**Job:** the timer of a pool cleaner's reversing gear. It moves a slider to and fro, one stroke every 54 s.
- Axis: a fixed 4 mm pin. Axial room: 7.3 mm between the housing and a plane 0.3 mm from the slider's face.
- Driven by a 12-tooth pinion, module 1.25, pressure angle 25°, 45 mm away, at 2.8 rpm.
- The slider's round peg, 6 mm across and 4 mm long, moves along a radius between 21 and 30 mm from the axis. It must be held at both ends of its stroke.
- Near the end of each stroke a gear mesh catches and pulls the slider home by itself; the cam must let it run ahead.
- Pulling the slider out of a jammed mesh may load the cam's teeth with about 60 N (estimate).
- Pool water, no grease; 100,000 a year.

At 45 mm from a 12-tooth pinion the cam takes 60 teeth. It turns once in 108 s, and two strokes a turn give the 54 s.

The peg runs in a groove in the gear's own face, so gear and cam are one acetal moulding. Each ramp is 80° long: the steepest pressure angle is then 22°, where a 40° ramp would reach about 39° and load the pinion far more. Two dwells of 100° are meant to hold the slider at 21 and 30 mm.

Over 60° of each dwell the groove is 6.3 mm wide and holds the peg on both sides. The wall ahead of the peg falls away 40° before each ramp, so the catching mesh can snap the slider home at once. In those last 40° of a dwell, 12 s, only the pull of the mesh keeps the slider home. There the cam misses the brief, which wants the peg held: the wall ahead must stand until the ramp begins and then fall away within 40°. The way is then still clear by half stroke, before the mesh catches.

The groove is 4 mm deep in a thickness of 7, which leaves a 3 mm floor, and pockets of the same depth lighten the rest. A hub 8.8 mm across stands 0.2 mm proud, so only that small ring rubs on the slider.

CAD program (FreeCAD, mm):

```python
"""Cam."""

import FreeCAD as App
import Part
from FreeCAD import Vector
from math import acos, atan2, cos, degrees, pi, radians, sin, tan

BOX_MODULE, BOX_PRESSURE = 1.25, 25
CAM_TEETH = 60
PIN_D = 4
CAM_LOW_R, CAM_STROKE, CAM_RAMP, CAM_LEAD = 21, 9, 80, 40
CAM_POCKET_END = 99  # the angle at which the groove's outer wall runs into the rim
CAM_T, CAM_GROOVE, CAM_PIN_D = 7, 4, 6


def polar(r, angle, about=Vector(0, 0, 0)):
    return about + Vector(r * cos(radians(angle)), r * sin(radians(angle)), 0)


def bearing(a, b):
    return degrees(atan2(b.y - a.y, b.x - a.x))


def gear_outline(module, teeth, pressure=20):
    """Involute teeth with 0.2 x module of backlash in the pair; one tooth points along x."""
    pitch_r, alpha = module * teeth / 2, radians(pressure)
    base, root, tip = pitch_r * cos(alpha), pitch_r - 1.25 * module, pitch_r + module
    thickness = (pi / 2 - 0.1) * module

    def flank(r, side, k):
        roll = acos(min(base / r, 1))
        return polar(r, 360 * k / teeth + side * degrees(thickness / 2 / pitch_r + tan(alpha) - alpha - tan(roll) + roll))

    edges = []
    for k in range(teeth):
        edges += [
            Part.Arc(*(flank(r, -1, k) for r in (root, (root + tip) / 2, tip))).toShape(),
            Part.LineSegment(flank(tip, -1, k), flank(tip, 1, k)).toShape(),
            Part.Arc(*(flank(r, 1, k) for r in (tip, (root + tip) / 2, root))).toShape(),
            Part.LineSegment(flank(root, 1, k), flank(root, -1, (k + 1) % teeth)).toShape(),
        ]
    return Part.Face(Part.Wire(edges))


def box_gear(teeth):
    return gear_outline(BOX_MODULE, teeth, BOX_PRESSURE)


def cam_track(aside):
    """The area inside a line that runs aside mm out from the peg's path, as deep as the groove: two dwells and two ramps. The wall ahead of the peg falls
    away early, so that the gear mesh that catches near the end of a stroke can pull the slider home; both walls hold the peg again in the dwell."""
    def point(angle):
        share = min(max((angle - 90) / CAM_RAMP + 0.5, 0), 1)
        r, rate = CAM_LOW_R + CAM_STROKE * (1 - cos(pi * share)) / 2, CAM_STROKE * pi * sin(pi * share) / 2 / radians(CAM_RAMP)
        return polar(aside, angle - degrees(atan2(rate, r)), polar(r, angle))

    def ramp(side, lead):
        points = [point(90 + CAM_RAMP * (k / 12 - 0.5)) for k in range(13)]
        return [polar(p.Length, side * bearing(Vector(0, 0, 0), p) + lead) for p in points]

    def spline(points):
        curve = Part.BSplineCurve()
        curve.interpolate(points)
        return curve.toShape()

    fall, rise = ramp(1, CAM_LEAD if aside < 0 else 0), ramp(-1, CAM_LEAD if aside > 0 else 0)
    area = Part.Face(Part.Wire([
        Part.Arc(rise[0], point(0), fall[0]).toShape(),
        spline(fall),
        Part.Arc(fall[-1], point(180), rise[-1]).toShape(),
        spline(rise),
    ]))
    return area.extrude(Vector(0, 0, CAM_GROOVE))


groove = CAM_PIN_D / 2 + 0.15
cam = box_gear(CAM_TEETH).extrude(Vector(0, 0, CAM_T))
cam = cam.cut(cam_track(groove).cut(cam_track(-groove)))

sector = Part.Face(Part.makePolygon([
    Vector(0, 0, 0),
    polar(60, CAM_LEAD - CAM_POCKET_END),
    Vector(60, 0, 0),
    polar(60, CAM_POCKET_END),
    Vector(0, 0, 0),
])).extrude(Vector(0, 0, CAM_GROOVE))
outer_pocket = Part.makeCylinder(34, CAM_GROOVE).cut(cam_track(groove + 2.4)).common(sector)
inner_pocket = cam_track(-groove - 3).cut(Part.makeCylinder(4.6, CAM_GROOVE))
cam = cam.cut(outer_pocket).cut(inner_pocket)

# Only this hub rubs on the slider
cam = cam.fuse(Part.makeCylinder(8.8 / 2, 0.2, Vector(0, 0, -0.2))).removeSplitter()

# The bore and the chamfer at its mouth
bore_r = (PIN_D + 0.25) / 2
cam = cam.cut(Part.makeCylinder(bore_r, CAM_T + 1, Vector(0, 0, -1)))
cam = cam.cut(Part.makeCone(bore_r + 0.5, bore_r - 0.2, 0.7, Vector(0, 0, -0.2)))

result = cam
Part.show(result)
```
